Three insulated wires leave a splash-proof servo case through a notch in its end wall. We need the piece that seals and guards them there.

1. The wall is 1.7 mm thick. The notch is an arch 8.4 mm wide at its flat base and 4 mm high, with sides leaning in by 2 degrees and top corners of 1 mm radius. A flat cover closes the base. A rubber seal 0.8 mm wide lies in a groove in the cover, stands 0.3 mm proud until the cover is closed, and runs across the notch under the wall.
2. Each wire is 1.5 mm over its insulation. Water must not creep between them.
3. The wires are threaded by hand before they are soldered.
4. A tug or a sharp bend outside must not pull the piece out or cut the wires on the wall.
5. Outside, keep within 6 mm of the wall's middle, so that the servo can be tipped into its tray.
6. Mud, water, -5 to 40 °C; 20,000 a year.

One hole for all three wires would leave gaps between them, so each has its own: 1.3 mm for a 1.5 mm wire, which the rubber grips all round. At 2.2 mm pitch, 0.9 mm of rubber stands between holes. Nitrile is soft enough for this and is compression moulded on the flat side, with pins for the holes.

The waist is 0.3 mm larger than the notch on both sides and on top, so closing the cover squeezes it tight. It is 1.8 mm long for the 1.7 mm wall. Flanges 1.3 mm thick, overlapping the arch by 1.3 mm, hold it against a tug from either side.

Outside, a tail of 3.5 mm carries the wires clear of the wall's edge and ends 5.7 mm from the wall's middle. Its holes open to funnels, 1.8 mm at the mouth, to thread the wires by.

The model, in build123d:

```python
"""Grommet. Its origin is under the middle of the wall that it straddles. The cores are threaded in by the funnels in its tail."""

from build123d import *

WALL = 1.7
GROMMET_W, GROMMET_H, GROMMET_FLANGE, GROMMET_TAIL, GROMMET_SQUEEZE = 8.4, 4, 1.3, 3.5, 0.3
GROMMET_HOLE, GROMMET_PITCH, GROMMET_FUNNEL = 1.3, 2.2, (1.8, 1)  # each core is gripped and sealed in a hole of its own
LOW = (Align.CENTER, Align.CENTER, Align.MIN)


def grommet_section(grow, y, z=0.0):
    """The arch of the lead's notch, grown on its sides and top; it faces -y."""
    with BuildSketch(Plane.XZ.offset(-y)) as arch:
        with Locations((0, z)):
            Trapezoid(GROMMET_W + 2 * grow, GROMMET_H + grow, 88, align=(Align.CENTER, Align.MIN))
        fillet(arch.vertices().group_by(Axis.Y)[-1], 1 + grow)
    return arch.sketch


def lead_holes(y):
    with BuildSketch(Plane.XZ.offset(-y)) as holes, Locations((0, GROMMET_H / 2)), GridLocations(GROMMET_PITCH, 0, 3, 1):
        Circle(GROMMET_HOLE / 2)
    return holes.sketch


gap = WALL / 2 + 0.05
tail = gap + GROMMET_FLANGE + GROMMET_TAIL
with BuildPart() as grommet:
    extrude(grommet_section(GROMMET_SQUEEZE, gap), 2 * gap)
    extrude(grommet_section(GROMMET_FLANGE, -gap), GROMMET_FLANGE)
    extrude(grommet_section(GROMMET_FLANGE, gap), -GROMMET_FLANGE)
    extrude(grommet_section(-GROMMET_SQUEEZE, gap + GROMMET_FLANGE), -GROMMET_TAIL)
    extrude(lead_holes(0), tail, both=True, mode=Mode.SUBTRACT)
    with Locations(Plane.XZ.offset(-tail)), Locations((0, GROMMET_H / 2)), GridLocations(GROMMET_PITCH, 0, 3, 1):
        Cone(GROMMET_FUNNEL[0] / 2, GROMMET_HOLE / 2, GROMMET_FUNNEL[1], align=LOW, mode=Mode.SUBTRACT)

result = grommet.part
```
